A solar desk model needs a cover over its drive bay. The datum is the vertical shaft axis at the level of the wall tops, y to the rear.

- The walls form a square 68 mm outside. Front and rear walls each have a tab 22 mm wide, 2.8 mm thick and 2.8 mm high, centred at y = -32.6 and +32.6.
- A fixed bearing collar, 7.5 mm across, rises through the cover on the axis.
- A solar cell, 18 × 55 mm, centred at (-21.5, 1), tops out at 2.6 mm and needs open sky.
- An upright bracket, 2.8 mm thick, stands on x = 0 with its front edge at y = 37. The cover must steady it sideways.
- A turning sleeve, up to 9 mm across, starts 7.6 mm above the wall tops. It is already fitted, so the cover goes on over it.
- Removable by hand, no glue. 20,000 a year.

The cover is a flat plate with openings, so it is laser-cut from 2.8 mm plywood. At that thickness the wall tabs finish flush and the cell lies 0.2 mm below the surface, protected but hardly shaded by the deck.

It measures 68 × 74 mm. The extra 6 mm overhangs at the rear, where a notch 2.72 mm wide and 3 mm deep grips the bracket's edge. It also lets the rear wall's tab sit in a closed mortise. The front tab sits in a notch open at the edge. Both openings are 21.92 mm long, 0.08 mm under the tab, and hold by friction.

The cell's window is 19 × 56 mm, 0.5 mm clear all round, and leaves a 3 mm strip at the side. The collar's hole is 10 mm, so the deck drops over the 9 mm sleeve and clears the collar by 1.25 mm.

CAD program (CadQuery, mm):

```python
"""Deck."""

import cadquery as cq

PLY = 2.8  # poplar sheet of a nominal 3, as sanded
SHEET = PLY  # as measured, in classes of 0.05: the slots' width follows it, and no other fit does
GRIP = 0.08
SLOT = SHEET - GRIP
HOUSE = 68  # over the walls
WALL_AT = (HOUSE - PLY) / 2
DECK_TAB = 22
DECK_OVERHANG = 6  # at the rear
DECK_HOLE = 10
CELL_SIZE, CELL_AT = (18, 55, 3.4), (-21.5, 1)
WINDOW_PLAY = 0.5
NOSE_NOTCH = 3
NOSE_AT = HOUSE / 2 + DECK_OVERHANG - NOSE_NOTCH

deck = (
    cq.Workplane("XY")
    .moveTo(0, DECK_OVERHANG / 2)
    .rect(HOUSE, HOUSE + DECK_OVERHANG)
    .extrude(PLY)
    .faces(">Z")
    .workplane(origin=(0, 0, 0))
    .moveTo(0, -WALL_AT)
    .rect(DECK_TAB - GRIP, PLY)
    .moveTo(0, WALL_AT)
    .rect(DECK_TAB - GRIP, SLOT)
    .moveTo(0, NOSE_AT + NOSE_NOTCH / 2)
    .rect(SLOT, NOSE_NOTCH)  # for the bracket's nose
    .moveTo(*CELL_AT)
    .rect(CELL_SIZE[0] + 2 * WINDOW_PLAY, CELL_SIZE[1] + 2 * WINDOW_PLAY)
    .cutThruAll()
    .moveTo(0, 0)
    .hole(DECK_HOLE)
)

result = deck
```
